Rear board of a wooden humidor box, 466 mm wide outside. Heights count from the box's underside, x from the middle.

- Side walls, 11 mm thick, meet it at both ends. Their slots, open through the thickness, are at 0–12.05, 19.95–28.05, 35.95–44.05, 51.95–60.05 and 67.95–76.05 mm.
- The lid's rim rests on it at 80 mm.
- Bottom panel: 3 mm thick, flush underneath, 457.4 mm wide with 3 mm corner radii; its back edge lies 4.3 mm inside the outer face.
- Two hinges on the outer face, centred at x = ±162, holes at 0 and ±18 mm from there, height 72 mm, for 2 x 8 screws through a 1 mm leaf.
- Drawer magnets, 5 mm discs at x = ±178, height 13.9 mm, stop 0.7 mm from the inner face. Matching 5 x 3 discs must leave a 0.4 mm gap.
- Worst load: each hinge presses about 110 N inward and 110 N down.
- Indoor air, 40 to 70% humidity.
- 1,500 a year.

The side walls' slots fix the joint, so I fill them with fingers that have 0.1 mm for glue on each flank. The board is cedar, 466 x 80 x 11 mm, with the grain along its length, sawn and then slotted on edge.

The bottom panel needs a rebate 3 mm high and 7 mm deep. Run right through, it would show at the ends of the lowest fingers, so the router stops it 4 mm short at each end. The cutter leaves round corners, which match the panel's.

Six pilots, 1.4 mm across and 7.5 mm deep, take the hinge screws. The leaves are pressed against the wood, so the screws mainly carry the downward load: 220 / 6 = 37 N each.

The two magnet seats on the inner face are 5.2 mm across but only 2.7 mm deep. A 3 mm disc then stands 0.3 mm proud, which leaves the 0.4 mm gap.

The model, in CadQuery:

```python
"""Back wall."""

import cadquery as cq

WIDTH, DEPTH, HEIGHT = 466, 320, 106
WALL = 11
RIM = 80                                    # where body and lid meet
SILL = 19                                   # underside of the front wall
FINGER, FIRST_FINGER = 8, 12
FINGER_PLAY, FIT = 0.1, 0.3                 # room for glue: on a finger's flank, and round what is let in
PLY, REBATE, PANEL_R = 3, 7, 3              # panels and their rebates
PLAY = 0.5
INNER_W, INNER_D = WIDTH - 2 * WALL, DEPTH - 2 * WALL
FINGERS = range(FIRST_FINGER, HEIGHT, 2 * FINGER)
SLOT = FINGER + FINGER_PLAY
DRAWER_TOP = SILL - PLAY
GLASS = 2
FLOOR_PLAY = 1                              # under the floor, which sags with the glass on it
FLOOR_TOP = 2 * PLY + FLOOR_PLAY
GROOVE_TOP = FLOOR_TOP + GLASS + FIT
CATCH_X, CATCH_D = 178, 5                   # neodymium discs between the drawer's back and this wall
REAR_SEAT = 2.7                             # two pairs in back rail and back wall, 0.4 apart, draw the drawer home with 10 N
FIX_Z = (GROOVE_TOP + DRAWER_TOP) / 2
HINGE_SCREW = (2, 8)
PILOT, CLEAR, SPARE = 0.7, 0.2, 0.5         # pilot per diameter; play in a clearance hole; depth under a tip
HINGE_X = 162
LEAF_T = 1
LEAF_PITCH = 18
LEAF_HOLE = 8
LEAF_HOLES = (-LEAF_PITCH, 0, LEAF_PITCH)

SIDES = (-1, 1)
BACK_HOLES = [(s * HINGE_X + x, RIM - LEAF_HOLE) for s in SIDES for x in LEAF_HOLES]
REAR_SEATS = [(FIX_Z, s * CATCH_X) for s in SIDES]

# the slots of the finger joints
slots = (
    cq.Workplane("XZ")
    .pushPoints([(s * (WIDTH - WALL) / 2, z + FINGER / 2) for s in SIDES for z in FINGERS])
    .rect(WALL, SLOT)
    .extrude(-WALL)
)

# the stopped rebate that takes a panel in a long wall
rebate = (
    cq.Workplane("XY", origin=(0, DEPTH / 2, 0))
    .rect(INNER_W + 2 * REBATE, INNER_D + 2 * REBATE)
    .extrude(PLY)
    .edges("|Z")
    .fillet(PANEL_R)
)

wall = (
    cq.Workplane("XY")
    .box(WIDTH, WALL, RIM, centered=(True, False, False))
    .cut(slots)
    .cut(rebate)
)

# pilots for the hinge screws, from the outer face
wall = (
    wall.copyWorkplane(cq.Workplane("XZ"))
    .pushPoints(BACK_HOLES)
    .hole(PILOT * HINGE_SCREW[0], HINGE_SCREW[1] - LEAF_T + SPARE)
)

# seats for the magnets, from the inner face
wall = (
    wall.copyWorkplane(cq.Workplane("ZX", origin=(0, WALL, 0)))
    .pushPoints(REAR_SEATS)
    .hole(CATCH_D + CLEAR, REAR_SEAT)
)

result = wall
```
